This arm carries a motor-driven wheel of a polar rover and swings on a shaft from the body. 20 a year; −40 °C, snow.

Datum: shaft axis, inner face z = 0, z outward, axle at y = 186.

- Shaft head: hexagon, 16 across flats, to z = 8, then a 45° cone to z = 13; M5 thread on the axis.
- Slip ring, 41 across, on the inner face. Its 2.4 mm cable starts 12.2 from the axis, at −150° from x, and runs to the wheel motor.
- Motor tube: 17 mm spigot with O-ring, from z = 8 to 16, sealing in a 17.03 bore; M3 screws at ±(7.5, 10.2) from the axle.
- Motor cover: M3 screws from the inner face at (±7, −31) from the axle.
- Wheel rim begins at z = 20.
- Tape bands round the arm, over the cable: 12 wide at y = 36 and 5 wide at y = 74.
- Loads: 5.2 N m about the shaft; 34 N on the wheel at z = 44.

The arm must be stiff, light and carry its cable safely. I print it flat in ABS, so swing loads run along the layers, and bore the motor socket afterwards for the O-ring.

The bar is 24 × 16, which stays 4 mm inside the rim. Two cells with 1.6 walls hollow it. The full 5.2 N m on 736 mm³ gives 7 MPa.

A boss 30 across and 11 high makes room for the hexagon socket and the screw's seat. The socket has 0.15 play a side at its mouth and tapers by 1°, so the M5 screw draws it tight on the head.

The cable rises through the hub, arches beside the screw and runs down a 45° slot under a printed eye. A groove in the outer face takes it on to the axle, and the tape bands hold it in there, so it never leaves the arm. Heat-set inserts take the tube's screws.

The model, in FreeCAD:

```python
"""Rear leg."""

import math
import FreeCAD as App
import Part
from FreeCAD import Vector

LEG_L = 186
LEG_W = 24
LEG_T = 16
LEG_END = 15  # beyond the axle
LEG_WALL = 1.6
LEG_HOLLOW = (35, 19, 150)  # from, in a front and in a rear leg, and to
FOOT_HOLLOW = (160, 171)  # on both sides of the wire slot
LEG_WEB = 8
REAR_LEG_HUB = 34
REAR_LEG_Z = 168
BOSS_D = 30
BOSS_H = 11
BOSS_WAY = (3.2, -150)  # a rear leg's cable comes up through the hub from its slip ring: diameter, and angle round the axis
BOSS_POCKET = (7, 3)  # at the foot of that way, for the soldered ends: length and depth
BOSS_MOUTH = (4, 8)  # at its head the way flares toward the slot: by and over
BOSS_SLOT = 29.5  # it arches past the screw and runs down the boss in a slot, whose floor slopes at 45 degrees from this height
BOSS_EYE = (8.5, 11.5)  # a bridge holds it in that slot: from and to
GROOVE = (3, 2.6)  # for the wheel motor's cable
GROOVE_FORK = 30
SLOT = (4, 28, 15)  # wire slot: width, and its ends from the axle
SLOT_TUNNEL = 6  # height of the way from there into the socket, under the motor tube's seal
SOCKET_D = 17.03  # bored
SOCKET_FLOOR = 2
LEG_DIMPLE = (10, 5, 0.75)  # behind the axle; blind, to keep the motor dry
POD_SCREWS = ((-7, -31), (7, -31))
TRACK_R = 12.2
TUBE_SCREWS = ((-7.5, -10.2), (7.5, 10.2))
M3_CLEAR = 3.4
M3_SINK = 6.8
INSERT = (4, 5)
INSERT_HOLE = 7  # depth
PRINT_PLAY = 0.2
LEAD_IN = 0.4
REAR_SHAFT_Z = (49, 181)
REAR_HEX = 16  # across flats
REAR_HEAD = (18.4, 5)  # over the hexagon's corners, and the length of the cone that ends it
REAR_SCREW = (5, 10.2, 19)  # thread, counterbore, and its seat in the leg


def prism(points, way):
    """A polygon, extruded."""
    return Part.Face(Part.makePolygon(points + points[:1])).extrude(way)


def slot_along_y(length, width, height):
    """A slot with round ends, centred on the origin and standing on z = 0."""
    r = width / 2
    y = length / 2 - r
    wire = Part.Wire([
        Part.Arc(Vector(r, y, 0), Vector(0, y + r, 0), Vector(-r, y, 0)).toShape(),
        Part.LineSegment(Vector(-r, y, 0), Vector(-r, -y, 0)).toShape(),
        Part.Arc(Vector(-r, -y, 0), Vector(0, -y - r, 0), Vector(r, -y, 0)).toShape(),
        Part.LineSegment(Vector(r, -y, 0), Vector(r, y, 0)).toShape(),
    ])
    return Part.Face(wire).extrude(Vector(0, 0, height))


def leg_outline(hub):
    """The bar's outline: a round hub that flows into the straight sides, and rounded corners at the end."""
    r, w, end, corner = hub / 2, LEG_W / 2, LEG_L + LEG_END, 3
    bend = math.sqrt((2 * r) ** 2 - (w + r) ** 2)  # where the straight sides begin
    half = math.asin(bend / (2 * r)) / 2
    mid_x, mid_y = w + r - r * math.cos(half), bend - r * math.sin(half)
    hub_x, hub_y = (w + r) / 2, bend / 2
    c = corner * (1 - math.sqrt(0.5))
    return Part.Wire([
        Part.LineSegment(Vector(w, bend, 0), Vector(w, end - corner, 0)).toShape(),
        Part.Arc(Vector(w, end - corner, 0), Vector(w - c, end - c, 0), Vector(w - corner, end, 0)).toShape(),
        Part.LineSegment(Vector(w - corner, end, 0), Vector(corner - w, end, 0)).toShape(),
        Part.Arc(Vector(corner - w, end, 0), Vector(c - w, end - c, 0), Vector(-w, end - corner, 0)).toShape(),
        Part.LineSegment(Vector(-w, end - corner, 0), Vector(-w, bend, 0)).toShape(),
        Part.Arc(Vector(-w, bend, 0), Vector(-mid_x, mid_y, 0), Vector(-hub_x, hub_y, 0)).toShape(),
        Part.Arc(Vector(-hub_x, hub_y, 0), Vector(0, -r, 0), Vector(hub_x, hub_y, 0)).toShape(),
        Part.Arc(Vector(hub_x, hub_y, 0), Vector(mid_x, mid_y, 0), Vector(w, bend, 0)).toShape(),
    ])


def leg_bar(hub, hollow_from):
    """What all legs share: the bar with its hub, the motor tube's socket and the wire way."""
    leg = Part.Face(leg_outline(hub)).extrude(Vector(0, 0, LEG_T))
    leg = leg.makeChamfer(0.8, [e for e in leg.Edges if e.BoundBox.ZLength < 0.1])

    # two cells, with a web that widens under the wire way
    wide, high = LEG_W / 2 - LEG_WALL, LEG_T - LEG_WALL
    cell = [(LEG_WALL / 2, LEG_WALL), (wide, LEG_WALL), (wide, high - 1), (wide - 1, high), (LEG_WEB / 2, high), (LEG_WALL / 2, high - (LEG_WEB - LEG_WALL) / 2)]
    inner = SLOT[0] / 2 + LEG_WALL
    foot_cell = [(inner, LEG_WALL), (wide, LEG_WALL), (wide, high - 1), (wide - 1, high), (inner, high)]
    for side in (-1, 1):
        leg = leg.cut(prism([Vector(side * x, hollow_from, z) for x, z in cell], Vector(0, LEG_HOLLOW[2] - hollow_from, 0)))
        leg = leg.cut(prism([Vector(side * x, FOOT_HOLLOW[0], z) for x, z in foot_cell], Vector(0, FOOT_HOLLOW[1] - FOOT_HOLLOW[0], 0)))

    leg = leg.cut(Part.makeCylinder(SOCKET_D / 2, LEG_T - SOCKET_FLOOR, Vector(0, LEG_L, SOCKET_FLOOR)))
    leg = leg.cut(Part.makeCone(SOCKET_D / 2, SOCKET_D / 2 + LEAD_IN, 2.5 * LEAD_IN, Vector(0, LEG_L, LEG_T - 2.5 * LEAD_IN)))  # leads the O-ring in
    for x, y in TUBE_SCREWS:
        leg = leg.cut(Part.makeCylinder(INSERT[0] / 2, INSERT_HOLE, Vector(x, LEG_L + y, LEG_T - INSERT_HOLE)))

    # the wires' way into the socket, which is stopped with silicone after wiring; the silicone is left out
    wire_slot = slot_along_y(SLOT[1] - SLOT[2], SLOT[0], LEG_T)
    leg = leg.cut(wire_slot.translated(Vector(0, LEG_L - (SLOT[1] + SLOT[2]) / 2, SOCKET_FLOOR)))
    tunnel = SLOT[2] + SLOT[0]
    leg = leg.cut(Part.makeBox(SLOT[0], tunnel, SLOT_TUNNEL, Vector(-SLOT[0] / 2, LEG_L - tunnel, SOCKET_FLOOR)))

    leg = leg.cut(slot_along_y(*LEG_DIMPLE).translated(Vector(0, LEG_L, 0)))
    leg = leg.cut(Part.makeBox(GROOVE[0], LEG_L - SLOT[1] + SLOT[0] - GROOVE_FORK, GROOVE[1], Vector(-GROOVE[0] / 2, GROOVE_FORK, LEG_T - GROOVE[1])))
    for x, y in POD_SCREWS:
        at = Vector(x, LEG_L + y, 0)
        leg = leg.cut(Part.makeCylinder(M3_CLEAR / 2, LEG_T, at))
        leg = leg.cut(Part.makeCone(M3_SINK / 2, M3_CLEAR / 2, (M3_SINK - M3_CLEAR) / 2, at))
    return leg.removeSplitter()


Z_AXIS = Vector(0, 0, 1)
WAY_FOOT = App.Placement(Vector(0, 0, 0), App.Rotation(Z_AXIS, BOSS_WAY[1])) * App.Placement(Vector(TRACK_R, 0, 0), App.Rotation())
SLOT_END = BOSS_SLOT - LEG_T + GROOVE[1]  # where the boss's slot meets the leg's groove
SLOT_TURN = math.degrees(math.atan2(WAY_FOOT.Base.x, SLOT_END - WAY_FOOT.Base.y))
SLOT_LINE = App.Placement(Vector(0, 0, 0), App.Rotation(Z_AXIS, SLOT_TURN), Vector(0, SLOT_END, 0))  # its y runs from the way down the slot
WAY_Y = SLOT_LINE.inverse().multVec(WAY_FOOT.Base).y

bar, high = leg_bar(REAR_LEG_HUB, LEG_HOLLOW[1]), LEG_T + BOSS_H - 2
room_r = BOSS_D / 2 - LEG_WALL
room = Part.makeCylinder(room_r, high - 4 - LEG_T, Vector(0, 0, LEG_T))
room = room.fuse(Part.makeCone(room_r, room_r - 4, 4, Vector(0, 0, high - 4)))
room = room.cut(Part.makeCylinder(7, LEG_T + BOSS_H))
room = room.rotated(Vector(0, 0, 0), Z_AXIS, 180)  # its seam lies on the cable's side
# solid on the cable's side
cable_side = Part.makeBox(BOSS_D, 2 * BOSS_D, LEG_T + BOSS_H, Vector(LEG_WEB / 2 - BOSS_D, -BOSS_D, 0))
hollow = room.cut(cable_side.transformed(SLOT_LINE.toMatrix()))

# a drafted hexagon, which the screw draws tight on the shaft's head, down to its cone
apex = REAR_SHAFT_Z[1] - REAR_LEG_Z - REAR_HEAD[1] + REAR_HEAD[0] / 2
foot = (REAR_HEX + 1.5 * PRINT_PLAY) / 2
head = foot - (LEG_T + BOSS_H) * math.tan(math.radians(1))
flats = prism([Vector(-BOSS_D, -foot, 0), Vector(-BOSS_D, foot, 0), Vector(-BOSS_D, head, LEG_T + BOSS_H), Vector(-BOSS_D, -head, LEG_T + BOSS_H)], Vector(2 * BOSS_D, 0, 0))
socket = flats
for angle in (60, 120):
    socket = socket.common(flats.rotated(Vector(0, 0, 0), Z_AXIS, angle))
socket = socket.common(Part.makeCone(apex, 0, apex))
socket = socket.fuse(Part.makeCone(REAR_HEX / 2 + 1, REAR_HEX / 2, 1))

floor, top, roof = LEG_T - GROOVE[1], LEG_T + BOSS_H, BOSS_SLOT + GROOVE[0] * math.sqrt(2)
boss = Part.makeCylinder(BOSS_D / 2, top)
boss = boss.makeFillet(6, [e for e in boss.Edges if e.CenterOfMass.z > top - 0.01])
leg = bar.fuse(boss).removeSplitter()
leg = leg.cut(hollow)
leg = leg.cut(socket)
leg = leg.cut(Part.makeCylinder(REAR_SCREW[0] / 2 + 0.25, top))
leg = leg.cut(Part.makeCylinder(REAR_SCREW[1] / 2, top - REAR_SCREW[2], Vector(0, 0, REAR_SCREW[2])))

# the cable's way; it is stopped with silicone after wiring, which is left out
leg = leg.cut(Part.makeCylinder(BOSS_WAY[0] / 2, top, WAY_FOOT.Base))
pocket = slot_along_y(BOSS_POCKET[0], BOSS_WAY[0], BOSS_POCKET[1])
leg = leg.cut(pocket.transformed(WAY_FOOT.toMatrix()))

# the cable's slot, with its eye
side, across = -GROOVE[0] / 2, Vector(GROOVE[0], 0, 0)
cable_slot = prism([Vector(side, 0, BOSS_SLOT), Vector(side, SLOT_END, floor), Vector(side, SLOT_END, BOSS_SLOT)], across)
mouth = prism([Vector(side, WAY_Y, top - BOSS_MOUTH[1]), Vector(side, WAY_Y + BOSS_MOUTH[0], top), Vector(side, WAY_Y, top)], across)
eye = prism([Vector(side, y, roof - y) for y in BOSS_EYE] + [Vector(side, y, roof) for y in BOSS_EYE[::-1]], across)
leg = leg.cut(cable_slot.cut(eye).transformed(SLOT_LINE.toMatrix()))
leg = leg.cut(mouth.transformed(SLOT_LINE.toMatrix()))

# and its turn into the groove
leg = leg.cut(Part.makeCylinder(GROOVE[0] / 2 + 1, BOSS_SLOT, Vector(0, SLOT_END, floor)))
leg = leg.cut(Part.makeBox(GROOVE[0], GROOVE_FORK - SLOT_END, GROOVE[1], Vector(-GROOVE[0] / 2, SLOT_END, floor)))

result = leg.removeSplitter()
Part.show(result)
```
